This part carries a prosthetic thumb, 200 a year. It swings through 90 degrees on a 4 mm steel screw between a notched steel plate, whose face is at x = 32, and a lug at x = 50 mm, x running along the screw. A fixed key, x = 39 to 43 and 4 mm wide, reaches in to 4.5 mm from the axis and must stop the swing. A 2 mm thick sprung lever, pivoting at x = 42, 12 mm below the axis, drops into the plate; its spring is 4 mm across and 9 mm long. The thumb, with a tongue 9 mm wide and 15 mm high, flexes by 45 degrees on a 3 mm pin at x = 52, 20 mm below. Its 2 mm thick sliding bar, 14.5 mm from that pin, must lock it at 0, 22.5 and 45 degrees. Gripping a handle tips the part across its hinge with up to 9.9 N m.

Two hinges, two latches and a spring bore meet in one small body. Printed PA12 forms all the slots at once, and the pivot holes are then reamed.

The tipping moment decides the hinge. I fill the gap between plate and lug with a barrel 17.6 mm long and 13 mm across, on a neck 9 mm wide. The neck's modulus is 9 × 17.6² / 6 = 465 mm³, so 9.9 N m gives 21 MPa, about half of what printed PA12 bears. A 2 mm radius blends its front. The notch for the key is in mid-barrel, so both ends still bear on the screw.

Below, a fork 18 mm wide holds the tongue between cheeks of 4.3 mm. The ends of its slot stop the flexion. Three notches, 2.3 mm wide and 2 mm deep, in the fork's rim take the bar. The lever has a central slot whose floor limits its travel.

The part in CadQuery (millimetres):

```python
"""Thumb base."""

import math

import cadquery as cq

PRESS = 0.02  # a pin's tight hole is reamed this much under
RUN = 0.03  # and its running hole this much over
PIN_D = 3
SWING_R = 6.5
SWING_NOTCHES = (24, -12, -39, -66)  # from opposed, between index and middle finger, to flat
SWING_SCREW_X = 29
SWING_SCREW_D = 4
FRONT_LUG = (50, 56)
INDEX_T = 3
INDEX_ROOT = 9
FLEX_X, FLEX_DROP, FLEX_STOP, FLEX_NOTCHES = 52, 20, 52, (0, 22.5, 45)
THUMB_BASE_W, THUMB_BASE_TOP, THUMB_BASE_REAR, THUMB_NECK_W, FORK_R = 18, -8.5, SWING_SCREW_X + INDEX_T + 0.2, 9, 16.5  # neck and fork
THUMB_BASE_BEVEL = (4.5, 7)  # across and down, from the neck to the cheeks
THUMB_NECK_R = 2  # blends the neck's front into the base
TONGUE_W = 9
TONGUE_R = 7.5
STOP_KEY_W, STOP_KEY_X, STOP_KEY_R = 4, (39, 43), 4.5  # in the middle of the hinge, whose ends bear on the screw
LATCH_T = 2
LATCH_PLAY = 0.3
TRIGGER_PIVOT, TRIGGER_TURN, TRIGGER_EYE_R, TRIGGER_FACE, TRIGGER_SPRING_Z, TRIGGER_PIN = (42, -12), 17, 3.2, 33.5, -22, 12
TRIGGER = [(TRIGGER_PIVOT[0], -INDEX_ROOT - 1), (39, -INDEX_ROOT - 0.05), (SWING_SCREW_X + 0.3, -INDEX_ROOT - 0.05), (SWING_SCREW_X + 0.3, -16), (27, -19), (27, -27),
           (TRIGGER_FACE, -27), (TRIGGER_FACE, -17.5), (TRIGGER_PIVOT[0], -15)]
BOLT_R = 14.5
LATCH_SPRING = dict(wire=0.5, outer=4, active_coils=7, free_length=11.5, fitted_length=9)  # 4.5 N at rest


def block(x0, x1, y0, y1, z0, z1):
    return cq.Workplane().box(x1 - x0, y1 - y0, z1 - z0, centered=False).translate((x0, y0, z0))


def rod(d, start, end):
    way = cq.Vector(*end) - cq.Vector(*start)
    return cq.Workplane(cq.Plane(origin=start, normal=way)).circle(d / 2).extrude(way.Length)


def cross_hole(d, x, z, reach=15):
    return rod(d, (x, -reach, z), (x, reach, z))


FLEX = (FLEX_X, 0, -FLEX_DROP)
TRIGGER_AT = (TRIGGER_PIVOT[0], 0, TRIGGER_PIVOT[1])


def trigger_corners(turn=0):
    """The swing latch's outline, from its pivot, when it is pressed so far."""
    c, s = math.cos(math.radians(turn)), math.sin(math.radians(turn))
    corners = [(x - TRIGGER_PIVOT[0], z - TRIGGER_PIVOT[1]) for x, z in TRIGGER]
    return [(x * c - z * s, x * s + z * c) for x, z in corners]


def rim(angle):
    """A point on the fork's round end."""
    a = math.radians(angle)
    return FLEX_X + FORK_R * math.cos(a), -FLEX_DROP + FORK_R * math.sin(a)


rear, front, half = THUMB_BASE_REAR, FRONT_LUG[0] - 0.2, THUMB_BASE_W / 2
(across, down), spring = THUMB_BASE_BEVEL, LATCH_SPRING["outer"] + 0.4
first, last = -FLEX_STOP - 24, FLEX_NOTCHES[-1] - FLEX_STOP + 24
base = (
    cq.Workplane("XZ")
    .moveTo(*rim(first))
    .threePointArc(rim((first + last) / 2), rim(last))
    .lineTo(FLEX_X + 4, THUMB_BASE_TOP)
    .lineTo(rear, THUMB_BASE_TOP)
    .lineTo(rear, -FLEX_DROP - 5.5)
    .close()
    .extrude(half, both=True)
)
bevel = (
    cq.Workplane("YZ")
    .polyline([(half, THUMB_BASE_TOP), (half - across, THUMB_BASE_TOP), (half, THUMB_BASE_TOP - down)])
    .close()
    .extrude(FLEX_X + FORK_R)
)
base = base.cut(bevel).cut(bevel.mirror("XZ"))
base = base.union(block(rear, front, -THUMB_NECK_W / 2, THUMB_NECK_W / 2, THUMB_BASE_TOP, 0))
base = base.union(
    block(front, front + THUMB_NECK_R, -THUMB_NECK_W / 2, THUMB_NECK_W / 2, THUMB_BASE_TOP, THUMB_BASE_TOP + THUMB_NECK_R)
    .cut(cross_hole(2 * THUMB_NECK_R, front + THUMB_NECK_R, THUMB_BASE_TOP + THUMB_NECK_R))
)
base = base.union(rod(2 * SWING_R, (rear, 0, 0), (front, 0, 0)))

# slot for the thumb's tongue, whose end faces are the stops, and notches for the flexion latch
slot, notch = TONGUE_W / 2 + 0.2, (LATCH_T + LATCH_PLAY) / 2
base = base.cut(cross_hole(2 * TONGUE_R + 0.6, FLEX_X, -FLEX_DROP, slot))
for a in (FLEX_NOTCHES[0], FLEX_NOTCHES[-1]):
    base = base.cut(block(0, 20, -slot, slot, -TONGUE_R, TONGUE_R).rotate((0, 0, 0), (0, 1, 0), FLEX_STOP - a).translate(FLEX))
for a in FLEX_NOTCHES:
    base = base.cut(block(BOLT_R, 20, -half, half, -notch, notch).rotate((0, 0, 0), (0, 1, 0), FLEX_STOP - a).translate(FLEX))

# slot for the swing latch, whose floor is its stop, and the bore of its spring
*_, foot, knee, eye = trigger_corners(TRIGGER_TURN)
top = -INDEX_ROOT - TRIGGER_PIVOT[1] + LATCH_PLAY
latch_plane = cq.Workplane("XZ", origin=TRIGGER_AT)
base = base.cut(latch_plane.circle(TRIGGER_EYE_R + LATCH_PLAY).extrude((LATCH_T + LATCH_PLAY) / 2, both=True))
base = base.cut(
    latch_plane
    .polyline([(0, top), (-15, top), (-15, foot[1] - 2), (foot[0] + 1, foot[1] - 2), knee, eye])
    .close()
    .extrude((LATCH_T + LATCH_PLAY) / 2, both=True)
)
base = base.cut(rod(spring, (rear, 0, TRIGGER_SPRING_Z), (TRIGGER_FACE + LATCH_SPRING["fitted_length"], 0, TRIGGER_SPRING_Z)))
for x, _, z in (FLEX, TRIGGER_AT):
    base = base.cut(cross_hole(PIN_D - PRESS, x, z))
for side in (-1, 1):  # flat seats for the reamer
    base = base.cut(rod(PIN_D + 1.5, (0, side * TRIGGER_PIN / 2, 0), (0, side * half, 0)).translate(TRIGGER_AT))

# the palm's key runs in a notch whose ends stop the swing
steps = [SWING_NOTCHES[0] + (SWING_NOTCHES[-1] - SWING_NOTCHES[0]) * k / 6 for k in range(7)]
for a in steps:
    base = base.cut(
        block(STOP_KEY_X[0] - 0.4, STOP_KEY_X[1] + 0.4, STOP_KEY_R - 0.4, SWING_R + 1, -STOP_KEY_W / 2, STOP_KEY_W / 2)
        .rotate((0, 0, 0), (1, 0, 0), -a)
    )
base = base.cut(rod(SWING_SCREW_D + RUN, (rear, 0, 0), (front, 0, 0)))

result = base
```
